- Spreads one leg of a robot stand on a concrete floor and holds it down with one M16 anchor.
- The leg is a 100 mm square tube that stands on it.
- Measured outward from the leg's centre: the stand's top plate overhangs to 60 mm, and the cell allows the foot to reach 260 mm.
- The anchor hole is drilled from above with the stand in place; the hammer drill needs 80 mm round its axis.
- Anchor pull: 2 kN at worst.
- Four to a stand, 4,000 a year, indoors.

The drill sets the length. Its axis must lie at least 60 + 80 = 140 mm from the leg's centre. I put the hole at 170 mm, which leaves 110 mm beside the top plate. The foot ends 45 mm beyond the hole, at 215 mm, inside the limit.

The pull bends the plate at the leg's outer face, 120 mm from the anchor: 2 kN × 0.12 m = 240 N m. On a section 170 mm wide and 12 mm thick that is 59 MPa, low enough for S235 beside a weld.

At 170 × 280 mm the plate leaves 35 mm on both sides of the leg and 15 mm behind it for the weld. The hole is 18 mm, so the anchor can be set through it. One flat outline and one hole make it a laser job, painted with the stand.

CAD program (CadQuery, mm):

```python
"""Pedestal foot. The origin is the middle of the plate's underside and +y points outward; the leg's centre is at y = -75."""

import cadquery as cq

CLEAR = {3: 3.4, 4: 4.5, 5: 5.5, 6: 6.6, 8: 9, 10: 11, 12: 13.5, 16: 18}

FOOT_W = 170
FOOT_L = 280
FOOT_T = 12
ANCHOR_AT = 95

foot = (
    cq.Workplane("XY")
    .box(FOOT_W, FOOT_L, FOOT_T, centered=(True, True, False))
    .edges("|Z")
    .fillet(8)
    .cut(cq.Workplane("XY").center(0, ANCHOR_AT).circle(CLEAR[16] / 2).extrude(FOOT_T))
)

result = foot
```
